A small brushed motor in a toy drone drives its propeller shaft through one pair of spur gears. This is the motor's gear. Distances count down from the motor's front face.

1. Motor shaft: 1.00 mm across, plain, ending at 5.0 mm. The motor's seat takes up the first 0.8 mm.
2. Mating wheel: 64 teeth, module 0.3, 20° pressure angle, profile shift -0.35, teeth thinned by 0.08 mm. Its axis is 11.25 mm away and its face runs from 1.9 to 3.9 mm.
3. Reduction about 5.8:1, with about 0.1 mm of backlash.
4. Torque up to 1.2 N mm, at up to 37,000 rpm.
5. Runs dry and open to garden dust.
6. Fitted by hand press, at the same height every time without a gauge.
7. Room: 5 mm round the shaft's axis, open below.
8. 400,000 a year.

The ratio and the centre distance give 11 teeth. A profile shift of +0.35 matches the wheel's and is almost the 0.36 at which undercut stops.

Moulded acetal runs dry, and moulding is the cheap way to 400,000 small gears. The tooth load is 1.2 / 1.65 = 0.73 N. Over the 2 mm wheel face, with a form factor of 0.25, that is 0.73 / (2 x 0.3 x 0.25) = 5 MPa, which is low for acetal.

The bore is 0.95 mm for a press fit and grips about 3.5 mm of shaft. A pressure of about 1 MPa would already carry the torque at a friction of 0.2. The far end is closed by a 0.6 mm floor. The shaft stops on it, which sets the height without a gauge.

At 4.3 mm long, the teeth overlap the wheel's face at both ends and stay 0.5 mm below the motor's seat. A 0.15 mm chamfer leads the shaft in.

CAD program (CadQuery, mm):

```python
"""Pinion. Its closed end lies on z = 0, 5.6 mm below the motor's front face; z counts up toward the motor."""

import math
import cadquery as cq

MODULE = 0.3
PINION_TEETH = 11
SHIFT = 0.35
PINION_BACKLASH = 0.03
GEAR_FLOOR = 0.6  # closes the bore's far end; the motor shaft is pressed in until it stops on it
PINION_W = 4.3
PINION_BORE = 0.95


def teeth(count, shift, backlash):
    """An involute spur outline with one tooth on +x."""
    pitch = MODULE * count / 2
    base, tip, root = pitch * math.cos(math.radians(20)), pitch + MODULE * (1 + shift), pitch - MODULE * (1.25 - shift)
    middle = (root + tip) / 2
    thick = MODULE * (math.pi / 2 + 2 * shift * math.tan(math.radians(20))) - backlash

    def involute(r):
        a = math.acos(min(base / r, 1))
        return math.tan(a) - a

    def half(r):
        return thick / 2 / pitch + involute(pitch) - involute(r)

    def at(r, side, k):
        angle = 2 * math.pi * k / count + side * half(r)
        return r * math.cos(angle), r * math.sin(angle)

    outline = cq.Workplane("XY").moveTo(*at(root, -1, 0))
    for k in range(count):
        if k > 0:
            outline = outline.lineTo(*at(root, -1, k))
        outline = (
            outline.threePointArc(at(middle, -1, k), at(tip, -1, k))
            .lineTo(*at(tip, 1, k))
            .threePointArc(at(middle, 1, k), at(root, 1, k))
        )
    return outline.close()


pinion = (
    teeth(PINION_TEETH, SHIFT, PINION_BACKLASH)
    .extrude(PINION_W)
    .cut(cq.Workplane("XY", origin=(0, 0, GEAR_FLOOR)).circle(PINION_BORE / 2).extrude(PINION_W - GEAR_FLOOR))
    .faces(">Z")
    .edges(cq.selectors.NearestToPointSelector((0, 0, PINION_W)))
    .chamfer(0.15)
)

result = pinion
```
